In a robot gripper, a gear shaft turns this crank, which moves the finger through a second arm hinged to its end.

- The shaft is 8 mm thick and has a cross hole for a 3 mm pin, 14 mm long. A collar on it and a spring leave 14.6 mm of axial room. The cross hole's axis lies 7.2 mm from the collar, and square to the line from the shaft to the hinge.
- The hinge is a 4 mm pin, 23 mm from the shaft and parallel to it. The second arm is 7.94 mm thick and centred in the room.
- That arm's heel has two stop flats, 5 mm from the pin. At each end of its travel one must land on the crank, on a face square to the line between the axes. The loaded flat is 7.94 mm wide and bears 2.2 to 5.3 mm to one side of that line.
- A spring leg of 1 mm wire hooks in on that line, 11 mm from the hinge.
- Loads: 8.8 N m from the shaft, and 7.2 N m on the stop.
- 80 a year.

The crank is a hub, a short arm and a fork. It is milled from 7075, because the stop and the pin eyes are small and heavily loaded. Outline and bores are cut lying flat in one set-up, so the two axes stay parallel; the fork follows.

It is 14.4 mm thick. The fork is 8.34 mm wide, which gives the other arm 0.2 mm on each side and leaves ears of 3 mm.

The fork's flat floor lies 5 mm from the hinge and is itself the stop, so no extra piece is needed. The crank is still 12 mm wide there, enough for the flat's reach of 5.3 mm. 7.2 N m at about 3.7 mm presses with 1.9 kN, or 79 MPa on the flat.

The hub is 15 mm across. Its 3.5 mm walls hold the cross pin over 3 mm each: 8.8 N m / 11 mm = 800 N on 9 mm², or 89 MPa.

The part in OpenSCAD (millimetres):

```openscad
// Finger crank.

$fn = 96;

T8 = 7.94;
LEAD_IN = 0.4;
eps = 0.01;

CRANK = 23;
CRANK_T = 14.4;
CRANK_NOSE = 11;
FORK_W = T8 + 0.4;
FORK_FLOOR = 5;
SPRING_LEG = 11;
SPRING_HOLE = 1.5;
CRANK_SHAFT = 8;
CRANK_PIN = 3;
CRANK_HUB = 15;
PIVOT = 4;

module bore(d, depth, x = 0) {
    translate([x, 0, 0])
        cylinder(d = d, h = depth + 2 * eps, center = true);
}

// Chamfers both ends of a central bore of that diameter.
module lead_in(d, depth, by = LEAD_IN) {
    for (side = [0, 1])
        mirror([0, 0, side])
            translate([0, 0, depth / 2 - by - eps])
                cylinder(r1 = d / 2 - eps, r2 = d / 2 + by + eps, h = by + 2 * eps);
}

module crank() {
    difference() {
        linear_extrude(CRANK_T, center = true)
            hull() {
                circle(d = CRANK_HUB);
                translate([CRANK, 0])
                    circle(d = CRANK_NOSE);
            }

        // Fork
        translate([CRANK - FORK_FLOOR, -CRANK_HUB, -FORK_W / 2])
            cube([CRANK + FORK_FLOOR, 2 * CRANK_HUB, FORK_W]);

        // Shaft
        bore(CRANK_SHAFT, CRANK_T);
        lead_in(CRANK_SHAFT, CRANK_T);

        // Pivot and spring leg
        bore(PIVOT + 0.03, CRANK_T, CRANK);
        bore(SPRING_HOLE, CRANK_T, CRANK - SPRING_LEG);

        // Cross pin
        rotate([90, 0, 0])
            bore(CRANK_PIN, CRANK_HUB);
    }
}

crank();
```
